Under the tip of a drone's end arm, a lower clamp half holds the motor's mount to the arm tube. Measure from the point where the motor's axis meets the arm's: x outward, z down, mm.

- The upper half has a 40 mm bore and a flat face at z = −0.5. Its M5 threads are at x = −175, −140 and 41, y = ±28.
- The 40 mm arm tube enters at x = −188 and stops at x = −128.
- A lamp's 40 mm plug fills x = 34 to 50; its wider rim starts just beyond.
- Motor cables run between tube and lamp.
- The rotor pulls the upper half up with 255 N at x = 0. Over the 60 mm of gripped tube this presses the lower half down with 255 × 188 / 60 = 0.8 kN at the tube's end.
- Rain, spray chemicals. Quantity: 2,000 a year.

One half-shell, 238 mm long, grips the tube at one end and the lamp at the other and covers the cables between. Its wall is 3 mm. The face stops 0.5 mm short of the axis, so a 1 mm gap stays open between the halves and the screws squeeze the tube, not the faces.

The six screw ears are 9.5 mm thick. The pair at x = −140 stands 12 mm from the tube's end and takes most of the 0.8 kN, under 0.4 kN a screw.

A380 die casting suits the thin shell. The seat and the screw holes are used as cast: the holes taper from 6.1 to 5.6 mm and still clear an M5, so nothing is machined. The outside carries six cross fins and three low bands. Powder coat keeps off the wet.

The model, in build123d:

```python
"""Mount cap."""

from math import hypot, radians, tan
from build123d import *

TUBE_D = 40
MOUNT_ENDS = (-188, 50)
SHELL_R = 24
SPLIT = 0.5
POST_Y = 28
CLAMP_X = (-175, -140, 41)
EAR_HIGH = 10
CAP_FINS = (-160, -144, -128, -24, -4, 16)


def slope(angle):
    return tan(radians(angle))


def corners(x0, x1, y0, y1):
    return [(x0, y0), (x1, y0), (x1, y1), (x0, y1)]


def post(x, y, diameter, z0, z1, draft=1.0):
    """A boss or cored hole: that diameter at z0, drafted toward z1."""
    high = abs(z1 - z0)
    return Solid.make_cone(diameter / 2, diameter / 2 - high * slope(draft), high, Plane((x, y, z0), z_dir=(0, 0, z1 - z0)))


def inset(points, by):
    """An anticlockwise outline with each side moved inward; by is one size, or one for each side."""
    by = by if isinstance(by, list) else [by] * len(points)
    lines = []
    for (x0, y0), (x1, y1), step in zip(points, points[1:] + points[:1], by):
        long = hypot(x1 - x0, y1 - y0)
        a, b = (y1 - y0) / long, (x0 - x1) / long
        lines.append((a, b, a * x0 + b * y0 - step))
    return [((c * e - b * f) / (a * e - b * d), (a * f - c * d) / (a * e - b * d)) for (a, b, c), (d, e, f) in zip(lines[-1:] + lines, lines)]


def outline(points, z=0, radius=0):
    wire = Wire.make_polygon([(x, y, z) for x, y in points])
    if radius:
        face = Face(wire)
        wire = face.fillet_2d(radius, face.vertices()).outer_wire()
    return wire


def drafted(points, z0, z1, draft=1.0, radius=0):
    """The outline at z0, drawn to z1 with draft: one angle, or one for each side."""
    by = [abs(z1 - z0) * slope(a) for a in (draft if isinstance(draft, list) else [draft] * len(points))]
    return Solid.make_loft([outline(points, z0, radius), outline(inset(points, by), z1, radius)], ruled=True)


DOWN = (0, 0, -1)


def trough(bearing, start, end, diameter):
    """A solid half-round bar lying along that bearing, with its ends drafted."""
    r = diameter / 2
    return Rot(0, 0, bearing) * (Solid.make_cylinder(r, end - start, Plane((start, 0, 0), DOWN, (1, 0, 0))) & drafted(corners(start, end, -r - 2, r + 2), -0.1, r + 1, 2)).solid()


def mount_posts(stations):
    return [(x, side * POST_Y) for x in stations for side in (1, -1)]


def tube_seat(over=1):
    return Solid.make_cylinder(TUBE_D / 2, MOUNT_ENDS[1] - MOUNT_ENDS[0] + 2 * over, Plane((MOUNT_ENDS[0] - over, 0, 0), DOWN, (1, 0, 0)))


def cap_shell(*extra):
    """The lower half of the clamp, drawn with its open side down."""
    with BuildPart() as cap:
        add([trough(0, *MOUNT_ENDS, 2 * SHELL_R - 2), *extra])
        add([drafted(corners(x - 6.5, x + 6.5, -POST_Y - 6, POST_Y + 6), 0, EAR_HIGH, 2, 5.5) for x in CLAMP_X])
        add(tube_seat(), mode=Mode.SUBTRACT)
        add([post(x, y, 6.1, 0, EAR_HIGH, 1.5) for x, y in mount_posts(CLAMP_X)], mode=Mode.SUBTRACT)
        split(bisect_by=Plane.XY.offset(SPLIT))
    return cap.part


fins = [drafted(corners(x - 2.2, x + 2.2, -16, 16), 13, 36, [14, 1.5, 14, 1.5]) for x in CAP_FINS]

result = cap_shell(*(trough(0, x - 3, x + 3, 2 * SHELL_R + 1) for x in (CAP_FINS[0], -85, CAP_FINS[3])), *fins)
```
